The guard rail of a small indoor aircraft ends beside a 12 mm frame tube, and this piece ties the two together. It sits under the tube. A bought clamp half lies above, 8 mm wide and 25 mm long, with M3 holes 9 mm either side of the tube's axis.

The rail is 14 mm wide and 6 mm thick. Its end hole, for M3, is 23.2 mm outboard of the tube's axis, and its underside lies 2 mm above that axis. A 2.5 mm pin must enter a 2.55 mm hole in the bottom of the tube to fix position and tilt. When the guard meets a wall, the rail's end pushes sideways with about 40 N. Twenty-four a year.

I make the lower clamp half and the rail's seat one piece, so no second joint can turn under the rail. It is milled from 7075-T6, 8 mm wide like the half above it and 42 mm long.

The pad for the rail is 13 mm long and rises to 2 mm above the tube's axis, the height of the rail's underside. That makes it 10 mm thick, and its M3 hole is tapped right through. The pad begins 4 mm beyond the upper clamp half, so the two never touch. Elsewhere the face stops 0.5 mm below the axis, leaving a gap for the screws to close.

Between pad and tube, the weakest section is at the outboard clamp hole, 4.8 mm of metal by 7.5 mm deep. There 40 N, acting about 9 mm higher up, gives roughly 9 MPa. Pad, split face and tube seat are cut in one set-up, which keeps the rail's height true to the tube.

CAD program (CadQuery, mm):

```python
"""Rail clamp. Lower clamp half with an outboard pad, on which the upper rail ends."""

import math
import cadquery as cq

ROTOR_X, ROTOR_Y = 165, 170
M3 = 3
M3_CLEAR = 3.2
KEY_SEAT = 2.48
BIG_TUBE = 12
SIDE_Z = 151
CLAMP_W, CLAMP_GAP, CLAMP_CROWN, CLAMP_SCREW, CLAMP_EAR, CLAMP_CORNER = 8, 1, 2, 3, 3.5, 2
BIG_HALF = BIG_TUBE / 2 + CLAMP_CROWN
BIG_PITCH = BIG_TUBE + 2 * CLAMP_SCREW
BIG_LEN = BIG_PITCH + 2 * CLAMP_EAR
DECK_Z = SIDE_Z + BIG_HALF  # top of the deck, the upper rails and the side tubes' clamps
RAIL_R = 172
RAIL_END_ANGLE = 40
UPPER_RAIL_T = 6
UPPER_RAIL_RUN = 114
UPPER_RAIL_Z = DECK_Z - UPPER_RAIL_T
RAIL_PAD_LEN = 13


def sin(degrees):
    return math.sin(math.radians(degrees))


def cos(degrees):
    return math.cos(math.radians(degrees))


def rail_point(angle, run=0.0):
    """On the rail's middle line: at that angle round the rotor, then run along the tangent."""
    return (ROTOR_X + RAIL_R * cos(angle) + run * sin(angle), ROTOR_Y + RAIL_R * sin(angle) - run * cos(angle))


UPPER_RAIL_END = rail_point(RAIL_END_ANGLE, UPPER_RAIL_RUN)
RAIL_PAD_Y = UPPER_RAIL_END[1] - ROTOR_Y

pad_end = RAIL_PAD_Y + RAIL_PAD_LEN / 2
part = (
    cq.Workplane("XY", origin=(0, -BIG_LEN / 2, -BIG_HALF))
    .box(CLAMP_W, pad_end + BIG_LEN / 2, UPPER_RAIL_Z - SIDE_Z + BIG_HALF, centered=(True, False, False))
    .edges("|Z")
    .fillet(CLAMP_CORNER)
    .faces(">Z")
    .workplane(origin=(0, 0, 0))
    .pushPoints([(0, -BIG_PITCH / 2), (0, BIG_PITCH / 2)])
    .hole(M3_CLEAR)
    .pushPoints([(0, RAIL_PAD_Y)])
    .hole(M3)
    .pushPoints([(0, 0)])
    .hole(KEY_SEAT)
)
gap = cq.Workplane("XY", origin=(0, pad_end - RAIL_PAD_LEN - BIG_LEN, -CLAMP_GAP / 2)).box(
    2 * CLAMP_W, 2 * BIG_LEN, BIG_HALF, centered=(True, True, False)
)
tube = cq.Workplane("YZ").circle(BIG_TUBE / 2).extrude(CLAMP_W, both=True)

result = part.cut(gap).cut(tube)
```
